This is the driven axle of a rail robot, 40 a year. All positions are from its middle.

- Two flange bearings with 25 mm bore grip it from 182.4 to 216.5 mm each side. They are slid on from the ends after the axle is in the frame.
- A nylon wheel sits from 219.5 to 290 mm each side, with 25 mm bore and a keyway for an 8 × 7 key. A large washer and an M10 screw at the axle's end keep it on, with 0.5 mm of float.
- A chain sprocket with the same bore and keyway sits from 118 to 143 mm on the right. Its chain runs at 140 mm, on a pitch radius of 27.4 mm.

On rough concrete one wheel may carry the whole 760 N, acting 317 mm out. The motor's brake can hold 32 N m, and one wheel may have to take all of it. Expect humid air and drips.

Because the bearings slide on from the ends, the axle is one plain 25 mm diameter throughout, 581 mm long. Each end stands 0.5 mm past the wheel's hub, so the washer clamps on steel and the nylon stays free. The ends are turned, chamfered by 1 mm and tapped M10, 22 mm deep.

The wheel's load bends it most at the bearing: 760 N × 117 mm = 89 N m, or 58 MPa. Under the brake the chain pulls with 32/0.0274 = 1,170 N, or 59 N m at the sprocket. Added in full to the wheel's 76 N m there, that makes about 110 MPa on the section the keyway leaves, which C45 bears.

The wheel keyways are 56 mm long for the nylon's sake. 32 N m at 12.5 mm radius is 2,560 N, and on 48 × 3 mm of straight key flank that is 18 MPa. The steel sprocket needs only 22 mm. All three keyways are 8 wide and 4 deep and lie on one side, so they are milled in one setting. The shaft is zinc plated with its seats masked.

The model, in build123d:

```python
"""Drive axle."""

from build123d import *

SIDES = (1, -1)
UNDER = (Align.CENTER, Align.CENTER, Align.MAX)
wheel_float = 0.5
recess_x = 290
axle_d = 25
axle_l = 2 * (recess_x + wheel_float)
axle_thread, axle_thread_l = 10, 22
key_w = 8
keyway_depth = 4
wheel_key_l, wheel_key_x, sprocket_key_l = 56, 252, 22
sprocket_x = 118
sprocket_l = 25


def facing(point, way):
    """A place on the work; its z points out of the work."""
    return Plane(point, z_dir=way).location


def holes(places, d, depth):
    with Locations(*places):
        Cylinder(d / 2, depth, align=UNDER, mode=Mode.SUBTRACT)


wheel_keyways = [(s * wheel_key_x, wheel_key_l) for s in SIDES]
drive_keyways = wheel_keyways + [(sprocket_x + sprocket_l / 2, sprocket_key_l)]
keyways = drive_keyways

with BuildPart() as part:
    Cylinder(axle_d / 2, axle_l, rotation=(0, 90, 0))
    chamfer(part.edges().filter_by(GeomType.CIRCLE), 1)
    holes([facing((s * axle_l / 2, 0, 0), (s, 0, 0)) for s in SIDES], axle_thread, axle_thread_l)
    with BuildSketch(Plane.XY.offset(axle_d / 2 - keyway_depth)):
        for x, length in keyways:
            with Locations((x, 0)):
                SlotOverall(length, key_w)
    extrude(amount=keyway_depth, mode=Mode.SUBTRACT)

result = part.part
```
